- One each side of a rope sheave's bearing: carries the bearing on a cross bolt and centres it between two bracket cheeks.
- Bolt: M8, through both cheeks.
- Cheeks: inner faces 28 mm apart.
- Bearing: 6001, bore 12 mm, width 8 mm, midway between them. The standing inner ring's face is about 17 mm across.
- The sheave turns beside it: 14 mm wide, open to 23 mm round the bearing.
- Radial load: 966 N on the pair.
- The bolt's clamping force must pass through the inner ring.
- Workshop air. 1,000 a year.

Two jobs meet in one turned piece: a collar for the spacing and a spigot for the bore. That replaces a separate axle and two spacers, and both sides take the same piece.

The collar is 10 mm long, which is half of what 28 mm leaves beside an 8 mm bearing. At 16 mm across it bears on the inner ring's 17 mm face and stays clear of everything that turns.

The spigot is 11.98 mm across, so the standing ring slides on by hand. It is 3.8 mm long. Two of them fill 7.6 of the bearing's 8 mm and can't meet, so the bolt always clamps the ring.

The bore is 8.2 mm for the M8 bolt. Free-cutting steel turns quickly from bar, and zinc plating protects it. The load on each spigot is 483 N / (12 × 3.8 mm) = 11 MPa.

The model, in FreeCAD:

```python
"""Sheave bush."""

import FreeCAD as App
import Part
from FreeCAD import Vector

B6001 = (12, 28, 8)
SLIP = 0.02
LEAD = 0.5  # lead-in chamfer
CHEEK_GAP = 28
AXLE_COLLAR = 16


def section(points):
    """Half the section of a round piece: (diameter, z)."""
    corners = [Vector(d / 2, 0, z) for d, z in points]
    return Part.Face(Part.makePolygon(corners + corners[:1]))


def stepped(steps, start):
    """Outline of a shaft from (diameter, end) steps, with a lead-in on every outer corner."""
    points, sizes = [], [0] + [d for d, _ in steps] + [0]
    for k, (d, end) in enumerate(steps):
        first, last = min(LEAD, (d - sizes[k]) / 5), min(LEAD, (d - sizes[k + 2]) / 5)
        points += [(d - 2 * first, start), (d, start + first)] if first > 0 else [(d, start)]
        points += [(d, end - last), (d - 2 * last, end)] if last > 0 else [(d, end)]
        start = end
    return points


def revolved(points):
    return section(points).revolve(Vector(0, 0, 0), Vector(0, 0, 1), 360)


# bore, and the steps outside
bore = 8.2
steps = [(AXLE_COLLAR, (CHEEK_GAP - B6001[2]) / 2), (B6001[0] - SLIP, CHEEK_GAP / 2 - 0.2)]

result = revolved(stepped(steps, 0) + [(bore, steps[-1][1]), (bore, 0)])
Part.show(result)
```
